One of three points that hang a muffler under a car; 3,000 a year. From the middle of the muffler, x right, y rear, z up: the rubber isolator has a 10 mm eye centred at 417, 4, 60, which you enter roughly from the left. It must not slip off.

You fix to the right end cap, 1.5 mm sheet. Its panel faces right at x = 295 and lies 10 deep inside a stiff seamed rim. The rim's inner face is 65.5 above the middle at y = 0 and curves down either way with a radius of 324. Another hanger's foot takes up the top edge forward of y = -28.

Potholes put up to 160 N on the hook. A 10 mm brace will later be welded along your part, and needs 25 mm of straight. Wet, salty, but not very hot.

The eye asks for 10 mm round bar. From the foot's axis to the hook is about 117 mm, so at 160 N the root sees 160 x 117 / 98 = 190 MPa before any brace helps. S355 leaves nearly a factor of two.

The cap's panel alone is thin, so the foot lies in the corner between panel and rim, where it can be welded to both. It follows the rim for some 48 mm, from y = -5 rearwards, with a slight bend to match the curve. The recess is as deep as the bar, so the foot doesn't stick out.

The rod then turns back on itself and slopes out to the isolator. That arm has about 90 mm of straight, plenty for the brace. The hook gives the rubber 27 mm of straight, and the tip bends down and forwards to keep it on.

The bar is cropped and bent, all on one 12 mm centre-line radius. Its ends are chamfered 0.5, so the rubber goes on without being cut.

The part in FreeCAD (millimetres):

```python
"""Rear hanger."""

import FreeCAD as App
import Part
from FreeCAD import Vector
from math import cos, sqrt, tan


def crown(width, height, nose_r):
    """An oval of four tangent arcs: the radius of its flat sides."""
    reach = width / 2 - nose_r
    return (reach**2 + (height / 2) ** 2 - nose_r**2) / (height - 2 * nose_r)


LENGTH, WIDTH, HEIGHT, NOSE_R = 610, 276, 136, 55
CROWN_R = crown(WIDTH, HEIGHT, NOSE_R)
SHELL_T = 1
CAP_T = 1.5
RECESS = 10  # depth of the cap's panel
PANEL_X = LENGTH / 2 - RECESS
ROD_D, ROD_R, ROD_CHAMFER, ROD_Z = 10, 12, 0.5, 60
FOOT_X, FOOT_R = PANEL_X + ROD_D / 2, CROWN_R - SHELL_T - CAP_T - ROD_D / 2
TOP = 1


def foot(x, side, *places):
    """Points of a rod that lies on a cap and along its wall, where the double seam takes the load off the panel."""
    return [(x, y, side * (sqrt(FOOT_R**2 - y**2) - CROWN_R + HEIGHT / 2)) for y in places]


REAR_HANGER = [*foot(FOOT_X, TOP, -5, 30, 65), (399, 1, ROD_Z), (437, 7, ROD_Z), (451, -7, 52)]


def rounded_path(points, radius):
    """Wire through these points, with an arc of this radius at each inner corner."""
    edges = []
    start = points[0]
    for before, corner, after in zip(points, points[1:], points[2:]):
        a = (corner - before).normalize()
        b = (after - corner).normalize()
        half = a.getAngle(b) / 2
        setback = radius * tan(half)
        arc_start = corner - a * setback
        arc_end = corner + b * setback
        arc_mid = corner + (b - a).normalize() * (radius / cos(half) - radius)
        edges.append(Part.LineSegment(start, arc_start).toShape())
        edges.append(Part.Arc(arc_start, arc_mid, arc_end).toShape())
        start = arc_end
    edges.append(Part.LineSegment(start, points[-1]).toShape())
    return Part.Wire(edges)


def bent(corners, radius, d, edge):
    """Rod bent through these corners, with a chamfer on its outer edges; the first corner is the piece's origin."""
    points = [Vector(*p) - Vector(*corners[0]) for p in corners]
    path = rounded_path(points, radius)
    profile = Part.Wire(Part.makeCircle(d / 2, points[0], points[1]))
    rod = path.makePipeShell([profile], True, False)
    ends = [face for face in rod.Faces if isinstance(face.Surface, Part.Plane)]
    return rod.makeChamfer(edge, [e for face in ends for e in face.Edges])


result = bent(REAR_HANGER, ROD_R, ROD_D, edge=ROD_CHAMFER)
Part.show(result)
```
